A truck battery is changed by rolling its box sideways into a tunnel. You are designing the plate under that box. Take the box's middle as datum; the far end enters first.

- Twelve cells and their packing, 178 kg in all, stand on it in a 744 mm row.
- The box's long walls stand on it, 216 mm apart over their outsides. The near panel's inner face is at 374 mm, the far end plate's outer face at 379 mm.
- It rolls on full-width rollers, 144 mm apart.
- The tunnel is 220 mm wide, and the person pushing cannot see its mouth well.
- At the far end the end plate meets a stop bar, whose underside is 10 mm above the rollers. Nothing may pass 395 mm.
- The box is also lifted by its walls.
- 150 a year.

The plate is 4.76 mm S235, laser-cut. It has no holes or folds, so its underside runs smoothly over the rollers.

Lifting is the harder case, since the plate then hangs between the long walls. The cells weigh 2.3 N per millimetre of box. Across 206 mm that gives 2.3 x 206 / 8 = 59 Nmm on each millimetre of plate, or 16 MPa.

The tunnel leaves only 4 mm of play, so the far end has a nose. Beyond the end plate the plate runs on for 15 mm and narrows by 8 mm a side, to 200 mm, with rounded corners. The box finds the tunnel even when it starts nearly 10 mm off. The nose passes under the stop bar with 5 mm to spare and ends at 394 mm, inside the limit.

The model, in FreeCAD:

```python
"""Battery bottom."""

import FreeCAD as App
import Part
from FreeCAD import Vector

T5 = 4.76
BOX_W = 216
BOX_HALF = 374
BOX_LEAD_IN = (8, 15)


def mirrored(*half):
    """The corners of an outline that is symmetric about u = 0."""
    return [*half, *[(-u, v) for u, v in reversed(half)]]


(inset, nose), end = BOX_LEAD_IN, BOX_HALF + T5
corners = mirrored((BOX_W / 2, -BOX_HALF), (BOX_W / 2, end), (BOX_W / 2 - inset, end + nose))
points = [Vector(u, v, 0) for u, v in corners]
bottom = Part.Face(Part.makePolygon(points + points[:1])).extrude(Vector(0, 0, T5))

nose_edges = [
    e for e in bottom.Edges
    if e.BoundBox.ZLength > T5 / 2 and abs(e.CenterOfMass.y - (end + nose)) < 0.01
]
bottom = bottom.makeFillet(4, nose_edges)

result = bottom
Part.show(result)
```
